Please design the vessel in which a laboratory sample is sealed, heated and pierced by a sampler's needle. Heights run from the standing plane.

- Top at 75 ± 0.5 mm. A 20 x 3 mm rubber septum is pressed onto it with 150 N.
- The aluminium cap, 20.3 mm inside, folds under a flange 20 mm across and 3.6 mm high.
- Bore 12.6 mm; neck 16.5 mm at most. Outside that circle, the crimper needs 3 mm clear below the flange.
- The vessel drops into pockets 23.2 mm across.
- It holds 20 mL below the neck and stands empty on an 8° slope.

Sealed samples reach 3 bar; the proof pressure is 9 bar. Ovens run to 200 °C. The sample must stay visible and touch only an inert surface, of hydrolytic class 1 if glass. Mouth tooling holds ±0.2 mm. We need 10 million a year.

An inert, clear wall at 200 °C calls for borosilicate glass 3.3. At 10 million a year I flame-form it from drawn tube and then anneal it.

Tube of 22.5 x 1.2 mm leaves 0.7 mm of play in the pocket and gives 20.7 mL below the neck. The neck is 16 mm, so one formed 0.2 mm large still passes.

A 30° bevel narrows the rim to a flat land 13.8 to 15.2 mm across. If that land takes all 150 N, the septum sees 150 / 32 = 4.7 MPa. The flange's underside slopes 10°, so the cap's skirt folds through only 80°.

The base is dished by 0.7 mm and stands on a 13.5 mm ring, which begins to lift at 10.1°. The R4.5 heel keeps the nearly flat span small, because the base is the most stressed place under pressure: an estimated 28 MPa at 9 bar, still to be tested.

CAD program (FreeCAD, mm):

```python
"""Vial."""

import FreeCAD as App
import Part
from FreeCAD import Vector
from math import atan, atan2, cos, radians, sin, tan

BODY_D = 22.5
HEIGHT = 75
WALL = 1.2
HEEL_R = 4.5
DISH = 0.7  # rise of the base inside the standing ring, depth
CROWN_D = 5.5  # low dome in the middle of the base, where the tube was parted
LIP_D = 20
LIP_H = 3.6
LIP_R = 0.5
NECK_D = 16
BORE_D = 12.6
MOUTH_R = 0.6  # lead-in of the bore
RIM_D = 16  # the septum seals on the land inside this diameter
RIM_R = 1.5
BEVEL_ANGLE = 30
LEDGE_ANGLE = 10  # underside of the lip, which holds the cap's folded skirt
LEDGE_R = 0.5
NECK_H = 3.2
NECK_R = 1.5
SHOULDER_ANGLE = 45
SHOULDER_R = 5.5
THROAT_R = 2.5  # inside blend from the shoulder into the bore
body_r, lip_r, neck_r, bore_r, rim_r = (d / 2 for d in (BODY_D, LIP_D, NECK_D, BORE_D, RIM_D))
ring_r = body_r - HEEL_R
ledge_z = HEIGHT - LIP_H
neck_z = ledge_z - NECK_H
slope = tan(radians(SHOULDER_ANGLE))
shoulder_z = neck_z - (body_r - neck_r) * slope
room_r = body_r - WALL
room_z = shoulder_z - WALL * tan(radians(45 - SHOULDER_ANGLE / 2))
OUTSIDE = [
    ((body_r, shoulder_z), SHOULDER_R),
    ((neck_r, neck_z), NECK_R),
    ((neck_r, ledge_z), LEDGE_R),
    ((lip_r, ledge_z + (lip_r - neck_r) * tan(radians(LEDGE_ANGLE))), LIP_R),
    ((lip_r, HEIGHT - (lip_r - rim_r) * tan(radians(BEVEL_ANGLE))), LIP_R),
    ((rim_r, HEIGHT), RIM_R),
]
INSIDE = [
    ((room_r, room_z), SHOULDER_R - WALL),
    ((bore_r, room_z + (room_r - bore_r) * slope), THROAT_R),
    ((bore_r, HEIGHT), MOUTH_R),
]


def tangent_arc(start, end, angle):
    """Arc in the XZ plane that leaves start at an angle (radians) from +x towards +z."""
    chord = end - start
    chord_angle = atan2(chord.z, chord.x)
    half = (chord_angle + angle) / 2
    reach = chord.Length / (2 * cos((chord_angle - angle) / 2))
    middle = start + Vector(cos(half), 0, sin(half)) * reach
    return Part.Arc(start, middle, end).toShape()


def base_arcs(inset):
    """Crown, dish and heel, from the axis out to the wall, inset from the outside face."""
    lean = 2 * atan(DISH / ring_r)
    crown_r = CROWN_D / 2
    crown_z = DISH * (1 - crown_r / ring_r)
    centre = Vector(0, 0, DISH + inset)
    crown_end = Vector(crown_r + inset * sin(lean), 0, crown_z + inset * cos(lean))
    ring = Vector(ring_r, 0, inset)
    wall = Vector(body_r - inset, 0, HEEL_R)
    crown = tangent_arc(centre, crown_end, 0)
    dish = tangent_arc(crown_end, ring, -lean)
    heel = tangent_arc(ring, wall, 0)
    return [crown, dish, heel]


def rounded_path(start, corners, end):
    """Straight lines from start to end, with an arc at each corner."""
    points = [start] + [Vector(x, 0, z) for (x, z), _ in corners] + [end]
    edges = []
    last = start
    for i, (_, blend) in enumerate(corners, 1):
        corner = points[i]
        back = (points[i - 1] - corner).normalize()
        ahead = (points[i + 1] - corner).normalize()
        inward = (back + ahead).normalize()
        half = back.getAngle(ahead) / 2
        setback = blend / tan(half)
        arc_start = corner + back * setback
        arc_middle = corner + inward * (blend / sin(half) - blend)
        arc_end = corner + ahead * setback
        edges.append(Part.LineSegment(last, arc_start).toShape())
        edges.append(Part.Arc(arc_start, arc_middle, arc_end).toShape())
        last = arc_end
    edges.append(Part.LineSegment(last, end).toShape())
    return edges


corners = OUTSIDE + INSIDE[::-1]
underside, floor = base_arcs(0), base_arcs(WALL)
wall = rounded_path(Vector(body_r, 0, HEEL_R), corners, Vector(room_r, 0, HEEL_R))
axis_line = Part.LineSegment(Vector(0, 0, DISH + WALL), Vector(0, 0, DISH)).toShape()
section = Part.Face(Part.Wire(underside + wall + floor[::-1] + [axis_line]))
vial = section.revolve(Vector(0, 0, 0), Vector(0, 0, 1), 360)

result = vial
Part.show(result)
```
